Fitters need a visible mark on a robot's forearm that shows where its roll axis stands at zero. It goes on the side of the turning collar, on a flat cast pad of 44 × 24 mm.

The pad has two M4 threads on its long centre line. From the pad's middle, with the tool direction positive, they are at −1 and 15 mm. The joint's gap lies on the negative side, so that end of the mark should stay free of screws. Beyond the gap, the fixed housing carries a round cap, 22 mm across; at zero its middle is in line with the pad's long centre line.

The collar turns close to fixtures, and chips and coolant wash over it for years. The mark must stay readable without paint, and nothing on it may catch a sleeve or a hose. It carries no load. One per robot, 40 a year.

A bare mark that stays bright under coolant suggests stainless steel; 304 needs no coating that could wear off.

The plate has the pad's outline, 44 × 24 mm with 2 mm corner radii, so no edge overhangs where a hose could catch. It is 3 mm thick. An M4 countersink takes 2.2 mm of that, and the screw heads end flush.

The two holes follow the threads at −1 and 15 mm. This leaves about 16 mm free of screws at the end toward the joint, where the fitter looks.

With that end blank, the fitter has only the plate's 24 mm width to go by, which spans about 11° of the collar's turn. So a zero line runs there on the long centre line: a groove 1 mm wide and 0.5 mm deep, from the end toward the joint over 14 mm. Its width spans about half a degree, and it ends 2.5 mm short of the nearer screw head. It stays readable without paint, and lines up with the middle of the cap on the fixed housing.

Laser cutting gives the outline from sheet. The holes are drilled and countersunk and the groove is milled in a jig, and tumbling then takes the burrs off all edges.

The model, in CadQuery:

```python
"""Zero mark 4."""

import cadquery as cq

CLEARANCE = {4: 4.5, 5: 5.5, 6: 6.6, 8: 9, 10: 11, 12: 13.5, 16: 17.5}
SUNK_HEAD = 2.24  # ISO 10642 head, in diameters

MARKS = {4: ((44, 24, 3), ((-1, 0), (15, 0))), 5: ((60, 28, 3), ((-23, 7), (23, 7)))}  # zero marks: plate, screws
ZERO_LINE = (14, 1, 0.5)  # a groove from the end toward the joint: length, width, depth

axis = 4
thread = 4
plate, points = MARKS[axis]
length, width, depth = ZERO_LINE

mark = (
    cq.Workplane("XY")
    .box(*plate, centered=(True, True, False))
    .edges("|Z")
    .fillet(2)
    .faces(">Z")
    .workplane()
    .pushPoints(points)
    .cskHole(CLEARANCE[thread], thread * SUNK_HEAD, 90)
)

# half of this outline lies beyond the plate, so that the groove runs out at its end
groove = (
    cq.Workplane("XY", origin=(-plate[0] / 2, 0, plate[2] - depth))
    .slot2D(2 * length, width)
    .extrude(depth)
)

result = mark.cut(groove)
```
